- Outer shell of a ball transfer unit: it traps the ball, holds the inner parts together and locates the unit in a table.
- Heights from the pocket floor. Pocket: 51.2 mm across. A hold-down plate has 44.1 mm holes, chamfered 2.5 mm underneath.
- Ball: 25.4 mm, centre at 17.4 mm. It must turn freely when seated, lift no more than 1 mm, and stand at least 6 mm proud.
- Inside: a hardened cup, its skirt 41.65 mm outside and standing on the floor. Four notches at 90° in its lower edge are 6.5 mm wide and 5 mm high. The cup must stay in under 334 N downwards if the unit hangs by its edge.
- A coned washer's upper edge, at radius 20.4 mm and height 15.7 mm, must be held down.
- A 3 mm foam ring on a seat at 19.6 mm needs squeezing by about a quarter.
- Closed in one press stroke; 200,000 a year.

Drawn from 0.9 mm DC01 and zinc plated, the shell stays soft enough to be staked. The plate's hole sets the body at 43.6 mm, and the bore of 41.8 mm slips over the skirt. A 50.8 mm lip fits the pocket, with a 2.4 mm bend that clears the chamfer.

The shoulder's 10 mm radius is 9.1 mm inside, which lands on the washer's edge. The roof's underside at 21.8 mm squeezes the foam. With the top at 22.7 mm, the ball stands 7.4 mm proud. The opening, pierced after drawing, is 24.4 mm: 0.27 mm clear of the seated ball, which it stops after 0.86 mm of lift.

To hold the cup, chisels shave the bore 0.3 mm deep from below and raise four lugs into the notches. Each is 4 mm wide, 1 mm high and 0.5 mm proud. They bear on 6.2 mm², about 1.2 kN at 200 MPa. The wall keeps 0.6 mm behind each groove.

The model, in CadQuery:

```python
"""Housing. The housing as staked: each lug stands at the top of the groove that its metal came from."""

import cadquery as cq

HOUSING_T = 0.9
HOUSING_H = 22.7
BODY_D = 43.6
SHOULDER_R = 10
LIP_D = 50.8
LIP_BEND_R = 2.4
OPENING_D = 24.4  # clears the seated ball and traps it when it lifts
BORE_R = BODY_D / 2 - HOUSING_T
NOTCHES = 4  # in the skirt's edge, for the housing's lugs
NOTCH_H = 5
LUG_W, LUG_H, LUG_REACH = 4, 1, 0.5
SHAVE_DEPTH = 0.3


def drawn_housing(flange_d):
    """The housing as it leaves the draw die: a closed dome on a flange."""
    wall, top = BODY_D / 2, HOUSING_H
    roof = top - HOUSING_T
    bend_x, bend_z = wall + LIP_BEND_R, HOUSING_T + LIP_BEND_R
    shoulder_x, shoulder_z = wall - SHOULDER_R, top - SHOULDER_R
    return (
        cq.Workplane("XZ")
        .moveTo(flange_d / 2, HOUSING_T)
        .lineTo(bend_x, HOUSING_T)
        .tangentArcPoint((wall, bend_z), relative=False)
        .lineTo(wall, shoulder_z)
        .tangentArcPoint((shoulder_x, top), relative=False)
        .lineTo(0, top)
        .lineTo(0, roof)
        .lineTo(shoulder_x, roof)
        .tangentArcPoint((BORE_R, shoulder_z), relative=False)
        .lineTo(BORE_R, bend_z)
        .tangentArcPoint((bend_x, 0), relative=False)
        .lineTo(flange_d / 2, 0)
        .close()
        .revolve(360, (0, 0, 0), (0, 1, 0))
    )


def open_housing():
    """The housing as it goes over the cup: trimmed and pierced, its bore still plain."""
    opening = cq.Workplane("XY").circle(OPENING_D / 2).extrude(HOUSING_H + 1)
    return drawn_housing(LIP_D).cut(opening)


def chisels(z, height):
    """The chisels' outline, from z up to z + height."""
    plane = cq.Workplane("XY", origin=(0, 0, z))
    return (
        plane.polarArray(BORE_R - LUG_REACH, 0, 360, NOTCHES)
        .rect(LUG_REACH + HOUSING_T, LUG_W, centered=(False, True))
        .extrude(height)
        .intersect(cq.Workplane("XY", origin=(0, 0, z)).circle(BORE_R + SHAVE_DEPTH).extrude(height))
    )


lug_z = NOTCH_H - LUG_H
result = open_housing().cut(chisels(0, lug_z)).union(chisels(lug_z, LUG_H))
```
